In each lock of a medicine cabinet a flat steel hook swings up to 5.5 degrees, about 100 times a day, and two identical bushes carry it: one as its pivot, one to guide its nose. Each stands on a 3 mm plate with an M4 thread and passes a 1 mm pad with a 6.2 hole and then the 2 mm hook, which has a 6.2 hole at the pivot and a slot 6.8 wide at the nose; an M4 screw with a 9 mm washer holds it down. The hook must stay free when the screw is tight, the solenoid loads it with 35 N at most, no oiling is planned, and 600 bushes are used a year.

The screw has to clamp the bush and not the hook. So the sleeve is 3.3 mm long against 3 mm of pad and hook, which leaves 0.3 mm of end play as long as the screw does not crush the brass. Tighten it to 1 N m: it then pulls with about 1 / (0.2 × 0.004) = 1250 N, or 135 MPa on the 9.3 mm² of the sleeve's end, and half-hard C360 yields at 170 MPa or more. The 3 N m usual for an M4 screw would put 400 MPa on it. So lightly tightened, the screw goes in with thread lock, or the hook's strokes could work it loose.

The sleeve is 5.95 mm in diameter, 0.25 less than the pivot hole. The flange is 10 mm across and 1.5 thick; over the 6.8 mm slot it still covers 1.6 mm on each side, so the hook cannot climb off. The bore is 4.1 mm, close on the M4 screw, which keeps the pivot where the thread is.

Brass C360 runs dry against steel at these small loads and cuts cleanly. The part is turned from bar in one chucking, with a 0.3 mm chamfer at the sleeve's end to lead it into the holes.

The model, in build123d:

```python
"""Hook bush, drawn upside down: the flange's face under the washer lies at z = 0, and the sleeve's end, which stands on the plate, at z = 4.8."""

from build123d import *

RETURN = 10
SKIN = 1.2
PLATE = 1.5
THICK = 2
HEAVY = 3
PAD = 6
HOOK_PAD = 1
BUSH_D = 6
BUSH_FLANGE = 10
DEVICE_Z = (977, 1260)
DOOR_Z = (1265, 1718)
UPPER_DECK = 1264
PANEL_PLAY = 1
BAR_Y = 28
LOCK_PLAY = 0.7
STAY_Z = DOOR_Z[0] + SKIN + PAD + 1


def outline(points, radius=0):
    with BuildSketch() as sketch:
        Polygon(*points, align=None)
        if radius:
            fillet(sketch.vertices(), radius)
    return sketch.sketch


def turned(profile, axis=Axis.Z):
    """Revolves a profile of (radius, z) about Z."""
    revolve(Plane.XZ * outline(profile), axis)


DOOR_CAM_Y = RETURN + LOCK_PLAY
BUSHES = {"hook_bush": (1.5, HOOK_PAD + THICK + 0.3), "pivot_bush": (1, 3.5), "stay_bush": (1, THICK + 0.3), "stay_post": (STAY_Z - UPPER_DECK - PAD, PLATE + 0.5),
          "bar_bush": (BAR_Y - DOOR_CAM_Y - HEAVY, HEAVY + 0.8), "panel_bush": (1.5, UPPER_DECK + PANEL_PLAY - DEVICE_Z[1])}  # flange, sleeve
BUSH_BORE, BUSH_RUN = 4.1, BUSH_D - 0.05


def bush(flange, sleeve):
    top = flange + sleeve
    with BuildPart() as part:
        turned([(BUSH_BORE / 2, 0), (BUSH_FLANGE / 2, 0), (BUSH_FLANGE / 2, flange), (BUSH_RUN / 2, flange), (BUSH_RUN / 2, top - 0.3), (BUSH_RUN / 2 - 0.3, top), (BUSH_BORE / 2, top)])
    return part.part


result = bush(*BUSHES['hook_bush'])
```
